A gravel bicycle's rear derailleur hangs from this piece, which also receives the end of the rear through axle. It gets bent in falls, so a dealer must be able to replace it alone. Positions are from the axle's centre; depths are from the bicycle's middle plane.

- The right dropout's outer face is at 80 mm. A recess of any outline can go in to 75 mm, within 15 mm before and behind the axle and 30 mm above it.
- The dropout has a countersunk hole for an M4 screw, 1 mm behind and 20 mm above.
- Axle: M12 x 1.5, tightened to 12 Nm, about 5 kN of pull.
- Derailleur bolt: M10 x 1, 7.5 mm of thread, 8 mm behind and 30 mm below. The derailleur bears at 83 mm.
- The derailleur's stop screw pushes on a step 60 degrees below the rearward horizontal, 8.5 to 13 mm from that bolt.
- Mud and salt; 10,000 a year.

Everything here lies in one plane, so the hanger is a flat profile: laser-cut from 12 mm 6061-T6 plate, then milled, drilled, tapped and anodised.

The axle screws through the full thickness, which equals its diameter, and 5 kN loads those threads with about 5,000 / (π x 12 x 12 / 2) = 22 MPa. The derailleur must bear at 83 mm, so the lower part is milled 4 mm thinner from outside. That leaves an 8 mm eye, enough for the bolt's 7.5 mm of thread.

The upper part has an irregular five-cornered outline. Set 5 mm into a matching recess, it can't turn when the axle is tightened, so a single M4 screw is enough to keep it there while the wheel is out. The step for the stop screw is part of the cut outline and needs no extra operation.

The part in CadQuery (millimetres):

```python
"""Hanger. From the axle's centre, x points to the rear and y up. z = 0 is the outer face, 87 mm from the bicycle's middle plane, and z points inward."""

import math
import cadquery as cq

AXLE_D = 12
AXLE_PITCH = 1.5
HANGER_T = 12
EYE_T = 8
EYE_TOP = -14
HANGER_EYE = (8, -30)
HANGER_SCREW = (1, 20)
HANGER_HEAD = [(12, -4, 12), (8, 27, 6), (-6, 27, 6), (-12, 6, 8), (-12, -8, 8)]
B_STOP = (-60, 8.5, 13)  # the standard hanger's step for the derailleur's B screw: its angle about the eye, and its radii
HANGER_THREADS = [((0, 0), AXLE_D, AXLE_PITCH), (HANGER_EYE, 10, 1), (HANGER_SCREW, 4, 0.7)]  # M10 x 1 is the standard derailleur thread


def polar(r, degrees):
    return r * math.cos(math.radians(degrees)), r * math.sin(math.radians(degrees))


def filleted(corners):
    """Straights and arcs through corners, each a point followed by its radius."""
    points = [cq.Vector(x, y) for x, y, _ in corners]
    outline = cq.Workplane("XY")
    for k, (p, (*_, r)) in enumerate(zip(points, corners)):
        a, b = (points[k - 1] - p).normalized(), (points[(k + 1) % len(points)] - p).normalized()
        half = a.getAngle(b) / 2
        start, end = p + a * (r / math.tan(half)), p + b * (r / math.tan(half))
        middle = p + (a + b).normalized() * (r * (1 / math.sin(half) - 1))
        outline = outline.lineTo(start.x, start.y) if k else outline.moveTo(start.x, start.y)
        outline = outline.threePointArc((middle.x, middle.y), (end.x, end.y))
    return outline.close()


HANGER = list(HANGER_HEAD)
for r, a, f in ((14, -125, 8), (B_STOP[2], B_STOP[0], 1), (B_STOP[1], B_STOP[0], 0.5), (10.3, -25, 7)):
    x, y = polar(r, a)
    HANGER.append((HANGER_EYE[0] + x, HANGER_EYE[1] + y, f))

hanger = filleted(HANGER).extrude(HANGER_T)
hanger = hanger.cut(
    cq.Workplane("XY", origin=(0, EYE_TOP - 40, 0)).box(60, 40, HANGER_T - EYE_T, centered=(True, False, False))
)
for at, d, _ in HANGER_THREADS:
    hanger = hanger.cut(cq.Workplane("XY").moveTo(*at).circle(d / 2).extrude(HANGER_T))

result = hanger
```
